Batteries are changed between flights through the right side of an aircraft's nose cowl. Please design the cover for that opening.

The opening is 208 mm long and 79 mm high with 8 mm corners, centred 216 mm ahead of the wing's leading edge and 332.5 mm above the runway. The cowl is curved there: its half width grows from 92 mm at 300 ahead to 110 at 200 and 121 at 100. The cover must continue that surface. The cowl's skin is 1.2 mm.

Two tabs on the cowl, with M4 threads, stand at 313 and 119 mm ahead of the leading edge, at mid height. Their faces lie 2 mm below the outer surface.

Cruise is 20 m/s, so allow 245 Pa of suction. It will see dew, light rain and frequent handling. Five a year.

Suction is small: 245 Pa on 0.016 m² is 4 N. Two screws are plenty, and few screws make a quick battery change.

The cover has to follow a surface that curves both ways, so I print it in PA12 powder and paint it like the cowl. It is 1.2 mm thick, to match the cowl inside and out. A gap of 0.4 mm all round makes it 207.2 × 78.2 mm, so paint and a little warping don't jam it.

At each screw the skin alone would leave a hollow above the tab. I add a round pad, 10 mm across and 2.3 mm thick, that stands on the tab and carries the screw's head 0.3 mm above the surface. The screw then clamps solid nylon and cannot dish the skin. The 4.5 mm holes leave play for lining up.

CAD program (FreeCAD, mm):

```python
"""Battery hatch."""

import math

import FreeCAD as App
import Part
from FreeCAD import Vector

WALL = 1.2
M4_FREE = 4.5
ROOT_X = 168
FUSELAGE = [
    (-444, 40, 288, 383, 2.6, 2.6, 338),
    (-432, 53, 276, 393, 2.6, 2.6, 336),
    (-400, 65, 264, 402, 2.5, 2.6, 335),
    (-300, 92, 241, 425, 2.5, 2.6, 336),
    (-200, 110, 220, 444, 2.6, 2.6, 338),
    (-100, 121, 201, 458, 2.7, 2.7, 341),
    (0, 124, 189, 468, 3.0, 2.9, 343),
    (120, 125, 179, 474, 3.1, 3.3, 343),
    (260, 125, 175, 478, 3.1, 3.6, 343),
    (420, 124, 177, 484, 3.0, 3.6, 345),
    (550, 118, 206, 488, 2.8, 3.3, 361),
    (700, 94, 277, 484, 2.6, 2.8, 395),
    (850, 60, 356, 479, 2.4, 2.4, 425),
    (960, 32, 416, 475, 2.2, 2.2, 447),
    (998, 17, 442, 472, 2.1, 2.1, 457),
    (1007, 7, 454, 467, 2, 2, 461),
]
NOSE_Y = FUSELAGE[0][0]
COWL_SEAM, SEAM_GAP = -100, 0.8
HATCH_GAP = 0.4
PACK_HATCH, PACK_HATCH_AT, PACK_HATCH_EDGE = (208, 79), (-216, 332.5), 7  # in the cowl's right side
FUSELAGE_Y = [row[0] for row in FUSELAGE]
RATES = [[(v - u) / (b[0] - a[0]) for u, v in zip(a, b)] for a, b in zip(FUSELAGE, FUSELAGE[1:])]
SLOPES = [RATES[0], *([2 * p * q / (p + q) if p * q > 0 else 0 for p, q in zip(a, b)] for a, b in zip(RATES, RATES[1:])), RATES[-1]]


def fuselage_row(y):
    """The row at y, on smooth curves through the given ones."""
    k = min(max(sum(row_y <= y for row_y in FUSELAGE_Y) - 1, 0), len(RATES) - 1)
    h = FUSELAGE_Y[k + 1] - FUSELAGE_Y[k]
    t = min(max((y - FUSELAGE_Y[k]) / h, -0.1), 1.1)
    a, b, p, q = (1 + 2 * t) * (1 - t) ** 2, t * t * (3 - 2 * t), t * (1 - t) ** 2 * h, t * t * (t - 1) * h
    return [a * u + b * v + p * s + q * r for u, v, s, r in zip(FUSELAGE[k], FUSELAGE[k + 1], SLOPES[k], SLOPES[k + 1])]


def off_fuselage(x, y, z):
    """How far a point lies outside the plain fuselage."""

    def size(row):
        _, half, bottom, top, above, below, mid = row
        high, n = (top - mid, above) if z > mid else (mid - bottom, below)
        u, v = abs(x) / half + 1e-9, abs(z - mid) / high + 1e-9
        scale = (u**n + v**n) ** (1 / n)
        return scale, math.hypot((u / scale) ** (n - 1) / half, (v / scale) ** (n - 1) / high)

    scale, across = size(fuselage_row(y))
    along = (size(fuselage_row(y + 0.1))[0] - scale) / 0.1
    return (scale - 1) / math.hypot(across, along / max(scale, 1))


def crossing(outside, low, high):
    """Where outside(t) turns positive between low and high."""
    for _ in range(17):
        middle = (low + high) / 2
        low, high = (low, middle) if outside(middle) > 0 else (middle, high)
    return (low + high) / 2


def closed_spline(points):
    """A smooth ring through the points, in two halves."""
    count = len(points)
    ways = [((points[(k + 1) % count] - points[k - 1]) * 8 - points[(k + 2) % count] + points[k - 2]) * (1 / 12) for k in range(count)]
    step = count // 2
    edges = []
    for first in (0, step):
        run = [k % count for k in range(first, first + step + 1)]
        curve = Part.BSplineCurve()
        curve.interpolate(
            Points=[points[k] for k in run],
            Parameters=[float(k) for k in range(step + 1)],
            InitialTangent=ways[run[0]],
            FinalTangent=ways[run[-1]],
        )
        edges.append(curve.toShape())
    return Part.Wire(edges)


def fuselage_ring(y, inset=0.0, count=40):
    """Points round the fuselage at y, from the keel on."""
    _, half, bottom, top, _, _, mid = fuselage_row(y)
    points = []
    for k in range(count):
        dx, dz = half * math.sin(math.tau * k / count), -math.cos(math.tau * k / count)
        dz *= top - mid if dz > 0 else mid - bottom
        t = crossing(lambda t: off_fuselage(dx * t, y, mid + dz * t) + inset, 0.1, 1.3)
        points.append(Vector(dx * t, y, mid + dz * t))
    return points


def fuselage_loft(stations, inset=0.0):
    return Part.makeLoft([closed_spline(fuselage_ring(y, inset)) for y in stations], True, False, False, 8)


def between(start, end, count):
    return [start + (end - start) * k / (count - 1) for k in range(count)]


LIP_ROOT = COWL_SEAM - 8


def cowl_loft(inside):
    stations = [NOSE_Y + y for y in (4, 9, 17, 28, 44, 66)] + between(-345, COWL_SEAM - 45, 7)
    if inside:
        return fuselage_loft([NOSE_Y + 2, *stations[1:], LIP_ROOT], WALL)
    return fuselage_loft([NOSE_Y, NOSE_Y + 1.5, *stations, COWL_SEAM - SEAM_GAP])


def pack_hatch_prism(inset):
    length, height = PACK_HATCH[0] - 2 * inset, PACK_HATCH[1] - 2 * inset
    corner = Vector(-ROOT_X, PACK_HATCH_AT[0] - length / 2, PACK_HATCH_AT[1] - height / 2)
    box = Part.makeBox(ROOT_X, length, height, corner)
    return box.makeFillet(8 - inset, [e for e in box.Edges if e.BoundBox.XLength > ROOT_X / 2])


def pack_hatch_seat(way):
    """A screw's place on the skin, and the way outward."""
    y, z = PACK_HATCH_AT[0] + way * (PACK_HATCH[0] / 2 - PACK_HATCH_EDGE), PACK_HATCH_AT[1]
    ahead, here, behind = (crossing(lambda x: off_fuselage(x, y + step, z), 0, ROOT_X) for step in (-2, 0, 2))
    slope = (behind - ahead) / 4
    return Vector(-here, y, z), Vector(-1, -slope, 0).normalize()


PACK_HATCH_SEATS = [pack_hatch_seat(way) for way in (-1, 1)]

hatch = pack_hatch_prism(HATCH_GAP)
hatch = hatch.common(cowl_loft(False))
hatch = hatch.cut(cowl_loft(True))
for seat, outward in PACK_HATCH_SEATS:
    base = seat - outward * 2
    hatch = hatch.fuse(Part.makeCylinder(5, 2.3, base, outward))
    hatch = hatch.cut(Part.makeCylinder(M4_FREE / 2, 3, base, outward))

result = hatch.removeSplitter()
Part.show(result)
```
